Tightening the nut of a cable clamp must close a ring of twelve fingers on the cord without twisting it. This piece turns the nut's push into that squeeze. Datum: its rear face, z forward.
- Behind: a turning metal spigot, inner radius 13.2 mm, pushes on the rear face with about 600 N.
- In front: fingers of 13.6 mm outer radius, touching at z 5.9 before tightening. They must close at least 2.5 mm a side in 5 mm of travel.
- Around: a fixed hexagon, 29.9 to 30 mm across flats over the travel, corners rounded by about 6.5 mm. It begins at z 5.5 before tightening; behind it is a round bore of 32.8 mm.
- Through: cord up to 18.5 mm, kept off the metal.
- Damp and grit; 50,000 a year.

A metal face turns on one side and plastic fingers slide on the other, so low friction decides the material: acetal, injection moulded with the cone formed by the core.

The front 4 mm is a rounded hexagon, 29.5 mm across flats. It slides in the housing's hexagon and cannot turn, so neither fingers nor cord are twisted. The rear is round, 29 mm across.

Inside, a short 45 degree lead takes up the first 1 mm of closing quickly. A 25 degree cone then gives more force for the same push. After 5 mm of travel the fingers have closed 1 + 4 × tan 25° = 2.9 mm a side.

The throat is 21.2 mm, which clears an 18.5 mm cord. The rear face meets the spigot between radii of 13.2 and 14.5 mm, about 114 mm², so 600 N presses it at about 5 MPa.

The part in FreeCAD (millimetres):

```python
"""Cone ring. Stands on its rear face, on which the metal spigot turns. It slides in the housing's hexagon and closes the ring of fingers."""

from math import cos, radians, sin, tan

import FreeCAD as App
import Part
from FreeCAD import Vector

DRAFT = 0.6
PLAY = 0.25
SEAT_Z = -40.5
SEAT_R = 14.8
SEAT_CORNER = 6.5
BUSH_R = 12
BUSH_FLANGE = 5
COLLET_Z = SEAT_Z - 0.8 * BUSH_FLANGE  # a shoulder stops the ring of fingers here, with the flange of the cord's rubber bushing squeezed by a fifth
COLLET_L = 20.5
FINGER_T = 1.6
FINGER_NOSE = 0.4
NUT_Z = -64.5
NUT_L = 11
NUT_BACK = NUT_Z - NUT_L
SPIGOT_L = 5
CONE_Z = NUT_BACK + SPIGOT_L
CONE_L, CONE_KEY_L, CONE_ANGLE, CONE_LEAD, THROAT_R = 8.5, 4, 25, 1, 10.6  # a lead of 45 degrees takes up the slack


def turned(points):
    """Revolves an outline of (radius, z) about z."""
    outline = Part.makePolygon([Vector(r, 0, z) for r, z in points + points[:1]])
    return Part.Face(outline).revolve(Vector(0, 0, 0), Vector(0, 0, 1), 360)


def seat_outline(r, z):
    """The gland's rounded hexagon at height z, r from the axis to its flats."""
    corner = SEAT_CORNER + r - SEAT_R
    centre_r = (r - corner) / cos(radians(30))
    arcs = []
    for angle in range(0, 360, 60):
        centre = Vector(centre_r * cos(radians(angle)), centre_r * sin(radians(angle)), z)
        arcs.append([centre + Vector(corner * cos(radians(a)), corner * sin(radians(a)), 0)
                     for a in (angle - 30, angle, angle + 30)])
    edges = []
    for i, arc in enumerate(arcs):
        edges.append(Part.Arc(*arc).toShape())
        edges.append(Part.LineSegment(arc[2], arcs[(i + 1) % 6][0]).toShape())
    return Part.Wire(edges)


knee_r, knee = BUSH_R + FINGER_T - CONE_LEAD, COLLET_Z - COLLET_L + FINGER_NOSE - CONE_Z - CONE_LEAD
mouth_r, throat = BUSH_R + FINGER_T + PLAY, knee - (knee_r - THROAT_R) / tan(radians(CONE_ANGLE))
slope = tan(radians(DRAFT))

key_r = SEAT_R - 0.05
key = Part.makeLoft([seat_outline(key_r - CONE_KEY_L * slope, CONE_L - CONE_KEY_L), seat_outline(key_r, CONE_L)], True, True)
body_r = SEAT_R - 0.2
body = Part.makeCone(body_r - CONE_L * slope, body_r, CONE_L)
bore = turned([(0, 0), (THROAT_R, 0), (THROAT_R, throat), (knee_r, knee), (mouth_r, knee + mouth_r - knee_r), (mouth_r, CONE_L), (0, CONE_L)])

result = key.fuse(body).removeSplitter().cut(bore)
Part.show(result)
```
